First gear of a planetary reducer, carried by the motor shaft. Distances run forward from the shaft's end.

- Ratio 8 to 1 with a fixed 84-tooth ring, module 0.5, 20°.
- Three planets of 36 teeth, profile shift −0.3, on 12 mm radius, from 0.6 to 8.6 mm.
- Shaft end: 8 mm diameter, with a 5 mm socket 9 mm deep and a 2 mm cross hole 4 mm in. The pin's axis lies in line with a gap between teeth.
- The gear passes a washer of 10 mm bore.
- The next gear's end stands at 8.7 mm and may drift a few tenths.
- Peak 1 N m, 1,800 rpm, greased, both directions.
- 2,000 a year.

The ratio fixes the teeth: 84 / (8 − 1) = 12. So few would be undercut at 20°, which begins below 17. A shift of (17 − 12) / 17, or about +0.3, cures that.

These teeth run fastest and mesh with three planets, so I choose 16MnCr5, turned, hobbed and case hardened, with the shank ground.

Gear and shank are one piece. The shank is 4.98 mm, a bonding fit in the socket, and 8 mm long. The tooth roots lie at 5.05 mm, slightly above it, so the hob can run out over the shank. The toothed part seats on the shaft's end.

A 2 mm cross pin backs up the bond. At 1 N m it carries 1,000 / 5 = 200 N in each shear plane, or 64 MPa, so it could do the job alone. Teeth end at 7.9 mm, which leaves 0.8 mm before the next gear.

The part in CadQuery (millimetres):

```python
"""Input sun."""

import math
import cadquery as cq

COVER_L = 19
REAR_BELL_L = 23
BARE_STACK_L = 58
FRONT_BELL_L = 15
X_REAR_BELL = COVER_L
X_FRONT_BELL = X_REAR_BELL + REAR_BELL_L + BARE_STACK_L
X_RING = X_FRONT_BELL + FRONT_BELL_L
LEAD_IN = 0.5
BOND = 0.02
END_FLOAT = 0.1
FRONT_SPIGOT_L = 10
X_MOTOR_SHAFT_END = X_RING + FRONT_SPIGOT_L
READER_ANGLE = 180
MODULE = 0.5
PRESSURE_ANGLE = 20
BACKLASH = 0.04
SUN_1 = (12, 0.3)
FACE_1 = 8
WASHER_T = 0.5
SHANK_D = 5
SHANK_L = 8
CROSS_PIN_D = 2
CROSS_PIN_IN = 4
MOTOR_PHASE = 180 / SUN_1[0]  # the input sun turns a gap to each planet
SUN_PIN_ANGLE = READER_ANGLE - MOTOR_PHASE
X_PLANET_1 = X_MOTOR_SHAFT_END + WASHER_T + END_FLOAT
X_CARRIER_1 = X_PLANET_1 + FACE_1 + END_FLOAT
SUN_GAP = 0.8  # between the suns' ends: the stack's tolerance and the carrier's float
SUN_1_FACE = X_CARRIER_1 - SUN_GAP - X_MOTOR_SHAFT_END


def polar(r, angle):
    return r * math.cos(math.radians(angle)), r * math.sin(math.radians(angle))


def pitch_d(gear):
    return MODULE * gear[0]


def tip_d(gear):
    return pitch_d(gear) + 2 * MODULE * (1 + gear[1])


def root_d(gear):
    return pitch_d(gear) - 2 * MODULE * (1.25 - gear[1])


def flanks(gear, inner_d, outer_d, thinner):
    """Points on the involute flanks of all teeth, in order round the gear; a tooth is centred on x."""
    teeth, shift = gear
    alpha = math.radians(PRESSURE_ANGLE)
    base_d = pitch_d(gear) * math.cos(alpha)
    involute = lambda angle: math.tan(angle) - angle
    thickness = MODULE * (math.pi / 2 + 2 * shift * math.tan(alpha)) - thinner
    half = lambda d: math.degrees(thickness / pitch_d(gear) + involute(alpha) - involute(math.acos(min(base_d / d, 1))))
    steps = [inner_d + (outer_d - inner_d) * k / 4 for k in range(5)]
    return [[polar(d / 2, k * 360 / teeth + side * half(d)) for d in steps[::-side]] for k in range(teeth) for side in (-1, 1)]


def toothed(sides):
    """The section that these flanks bound, with arcs for tips and roots."""
    section = cq.Workplane("XY").moveTo(*sides[0][0])
    for side, following in zip(sides, sides[1:] + sides[:1]):
        land = (cq.Vector(*side[-1]) + cq.Vector(*following[0])).normalized() * math.hypot(*side[-1])
        section = section.spline(side[1:], includeCurrent=True).threePointArc((land.x, land.y), following[0])
    return section.close()


def gear_section(gear):
    return toothed(flanks(gear, root_d(gear), tip_d(gear) + 0.1, BACKLASH))


head = (
    cq.Workplane("XY")
    .circle(tip_d(SUN_1) / 2)
    .extrude(SUN_1_FACE)
    .faces(">Z")
    .chamfer(LEAD_IN)
    .intersect(gear_section(SUN_1).extrude(SUN_1_FACE))
)

shank = (
    cq.Workplane("XY")
    .circle((SHANK_D - BOND) / 2)
    .extrude(-SHANK_L)
    .faces("<Z")
    .chamfer(LEAD_IN)
)

cross_pin = (
    cq.Workplane(cq.Plane((0, 0, -CROSS_PIN_IN), (0, 0, 1), (*polar(1, SUN_PIN_ANGLE), 0)))
    .circle(CROSS_PIN_D / 2)
    .extrude(SHANK_D, both=True)
)

result = head.union(shank).cut(cross_pin)
```
